A vacuum pump's aluminium body needs an outlet to which users clamp a KF25 backing line, again and again. Measured outward from the floor of its socket, the body offers a 25.3 mm bore to 4.5 mm, an M28 × 1 thread from 7.5 to 15 mm, and a 28.6 mm clearance bore from there to the body's outside at 17 mm. The flange face belongs at 28 mm, with the KF25 sizes: 40 mm outside, a recess 26.2 mm wide and 2.5 mm deep, and a back at 15°. The clamp must pass behind the flange. Inside is backing vacuum, outside is air, and the gas needs a way at least 18 mm wide. We need 1,000 a year.

The rim will be clamped many times, so I make it of stainless 304, which marks less easily than aluminium. Every surface is round, so it is turned and threaded from hollow bar.

The stub screws home on its nose, which fixes the flange face at 28 mm. The nose is 25.2 mm across and carries a groove for a 1.5 mm O-ring, 1.15 mm deep to the socket's bore, which squeezes the ring by 23%. The thread lies outside the seal, so it needn't be tight. It does need locking compound, or a twist of the backing line could unscrew the stub; there the compound stays on the air side.

The bore is 22 mm behind the recess and narrows to 20 mm at the nose. That leaves 1.5 mm of wall under the O-ring groove; at 22 mm only 0.5 mm would remain. The M28 thread engages over 7 mm. Behind the flange, 6.4 mm of plain neck stands clear of the body for the clamp.

The part in CadQuery (millimetres):

```python
"""Exhaust stub."""

from math import radians, tan
import cadquery as cq

EDGE = 0.5                                  # chamfers
EASY = 0.05
THIN_W = 2
THIN_DEPTH = 1.15
FINE_PITCH = 1
KF_R, KF_RIM, KF_TAPER, KF_RECESS_R, KF_RECESS = 20, 3, 15, 13.1, 2.5
STUB_R = 14
STUB_BORE_R = 11
STUB_L, STUB_THREAD = 28, (8, 15.5)         # M28 x 1, screwed home on its nose
STUB_NOSE_R = 12.65
STUB_SEAL_Z = 2.5
THROAT_R = 10

KF_BACK = STUB_L - KF_RIM - (KF_R - STUB_R) * tan(radians(KF_TAPER))
STUB_OUTSIDE = [(STUB_NOSE_R - EDGE / 2, 0), (STUB_NOSE_R - EASY, EDGE), (STUB_NOSE_R - EASY, STUB_THREAD[0] - FINE_PITCH),
                (STUB_R, STUB_THREAD[0]), (STUB_R, KF_BACK), (KF_R, STUB_L - KF_RIM)]
STUB_RIM = [(KF_R, STUB_L - EDGE / 2), (KF_R - EDGE / 2, STUB_L)]
STUB_INSIDE = [(KF_RECESS_R, STUB_L), (KF_RECESS_R, STUB_L - KF_RECESS), (STUB_BORE_R, STUB_L - KF_RECESS),
               (STUB_BORE_R, STUB_THREAD[1]), (THROAT_R, STUB_THREAD[0])]

stub_gland = (
    cq.Workplane("XY", origin=(0, 0, STUB_SEAL_Z - THIN_W / 2))
    .circle(STUB_NOSE_R)
    .circle(STUB_NOSE_R - THIN_DEPTH)
    .extrude(THIN_W)
)

stub = (
    cq.Workplane("XZ")
    .polyline([*STUB_OUTSIDE, *STUB_RIM, *STUB_INSIDE, (THROAT_R, 0)])
    .close()
    .revolve(360, (0, 0, 0), (0, 1, 0))
    .cut(stub_gland)
)

result = stub
```
